This is the lower cross member of a portal on which four measuring heads close on a steel tube. It ties the two uprights together and carries the upward-facing slide. We need 20 a year.

Positions are from the bar's middle, seen from the front.

- The uprights are 60 mm square steel tubes with inner faces 370 mm apart.
- The slide's bed foot lies on a plane 30 mm in front of the bar's centre line.
- Its 6 mm locating pins are 74.5 and 134.5 mm to the right, 18 mm below the centre line.
- Its four M5 bolts are 92.5 and 116.5 mm to the right, 18 mm above and below the centre line.
- The slide loads the bar with 265 N downward at mid-span, 78 mm in front of the centre line.
- The head may move no more than 0.05 mm from the bar's twist.
- Scale and dust fall on it.

The load hangs 78 mm in front, so the bar is mainly twisted: 265 N × 78 mm = 20.7 N·m, which enters at the bed foot's bolts. That calls for a closed section. A 60 × 10 mm flat bar would let the head move about 0.07 mm, over the limit. A 60 × 60 × 5 mm square tube holds it to about 0.002 mm.

The 60 mm size also brings its front face flush with the required plane and matches the uprights for welding. The bar is S235 tube, sawn square to 370 mm.

The wall is thick enough to tap M5 directly and to hold the two dowels in 5.97 mm reamed holes. These holes are made once the portal is welded, so the slide's position doesn't depend on how the frame pulls.

The model, in build123d:

```python
"""Portal bar."""

from build123d import *

PRESS = 0.03
PIN = 6
TUBE, TUBE_T, TUBE_R = 60, 5, 7.5
PORTAL_R = 215  # gauge axis to the middle of each member
HEAD_FLAT = 21.5
PLATE_T = 8
PLATE_TOP = -HEAD_FLAT
CARRIAGE_H = 28
BED_TOP = PLATE_TOP - PLATE_T - CARRIAGE_H
BED_SLOTS = (-18, 18)
BED_SLOT_Z = 47
BED_BOLTS = [(x, BED_TOP - BED_SLOT_Z + z) for x in BED_SLOTS for z in (-12, 12)]
BED_PIN_X = 18
BED_PINS = (17, 77)
UP = (0, 0, 1)
FRONT = (0, -1, 0)
HIGH = (Align.CENTER, Align.CENTER, Align.MAX)


def at(point, z=UP, x=None):
    """A place at the point, with its z (and x) pointing that way."""
    return Location(Plane(point, x_dir=x, z_dir=z))


def both(size):
    return -size / 2, size / 2


def bore(d, depth):
    Cylinder(d / 2, depth, align=HIGH, mode=Mode.SUBTRACT)


def square_tube(size, wall, radius, low, high):
    with BuildSketch(Plane.XY.offset(low)) as section:
        RectangleRounded(size, size, radius)
        RectangleRounded(size - 2 * wall, size - 2 * wall, radius - wall, mode=Mode.SUBTRACT)
    extrude(section.sketch, high - low)


def wall_holes(holes):
    for d, point, side in holes:
        with Locations(at(point, side)):
            bore(d, 2 * TUBE_T)


BAR_HOLES = [(5, (x, -TUBE / 2, -z), FRONT) for x, z in BED_BOLTS]  # z along the bar, x downward
BAR_HOLES += [(PIN - PRESS, (BED_PIN_X, -TUBE / 2, z - BED_TOP), FRONT) for z in BED_PINS]

with BuildPart() as part:
    square_tube(TUBE, TUBE_T, TUBE_R, *both(2 * PORTAL_R - TUBE))
    wall_holes(BAR_HOLES)

result = part.part
```
